The piston of a rodless air cylinder is guided by a bearing near each end. The bearing keeps the carriage from lifting and tilting.

- Runs in: an anodised aluminium bore, 40 H11, greased. A plastic band 13.7 mm wide lies in a 14 mm opening along its top, where the load presses.
- Sits on: a 36 mm seat on an acetal piston head, 13.7 mm long, between the piston's tube and a 39 mm flange.
- Radial load: up to 290 N, from a pitching moment on the carriage.
- Speed: up to 2 m/s over a 580 mm stroke.
- Temperature: −10 to +60 °C, without seizing.
- Fitted by hand, with no reaming or matching.
- Quantity: 10,000 a year.

The diameter decides how much the carriage rocks, so the ring is turned from acetal tube, which holds it closer than a moulding would.

Heat sets the play. From 20 to 60 °C, 40 mm of acetal grows by about 0.18 mm and the aluminium bore by 0.04 mm. An outside diameter of 39.85 mm leaves a nominal 0.15 mm for that difference. But both of the ring's diameters vary by ±0.03 mm, and a seat of full size opens a ring that is bored small. The largest ring then has only 0.09 mm in the smallest bore, 0.05 mm less than it needs, and binds at 60 °C. Before it is made, the outside diameter must come down to 39.75 mm, which leaves that ring 0.19 mm. The pair is still to be tested hot.

The ring is 13.3 mm long, which gives it 0.4 mm of end play on its seat. Less its 0.5 mm chamfers, it bears on about 12.3 × 26 mm beside the band, and 290 N makes 0.9 MPa. Together with 2 m/s that is 1.8 MPa·m/s, over ten times the 0.1 or so that dry acetal stands in steady running. Grease raises that limit, but by how much is open, so wear and heating are to be tested at full load and speed.

It is bored to 36 mm and split by a 3 mm gap. The split lets it close on a seat that varies within its tolerance, and gives it room to grow along its circumference. The chamfers help it into the bore and draw grease under it.

The part in build123d (millimetres):

```python
"""Bearing ring. Runs greased in the bore. Split, so that it lies close on the head's skirt and has room to grow."""

from build123d import *

LEAD = 0.5  # chamfer on fits and mouths
SKIRT_D = 36
RING_D, RING_L, RING_GAP = 39.85, 13.3, 3  # at nominal sizes, the play in the bore is about what ring and head outgrow it by up to 60 C
MIDDLE = (Align.CENTER, Align.CENTER, Align.MIN)

with BuildPart() as ring:
    Cylinder(RING_D / 2, RING_L, align=MIDDLE)
    chamfer(ring.edges().filter_by(GeomType.CIRCLE), LEAD)
    Hole(SKIRT_D / 2)
    Box(RING_GAP, RING_D, RING_L, align=(Align.CENTER, Align.MIN, Align.MIN), mode=Mode.SUBTRACT)

result = ring.part
```
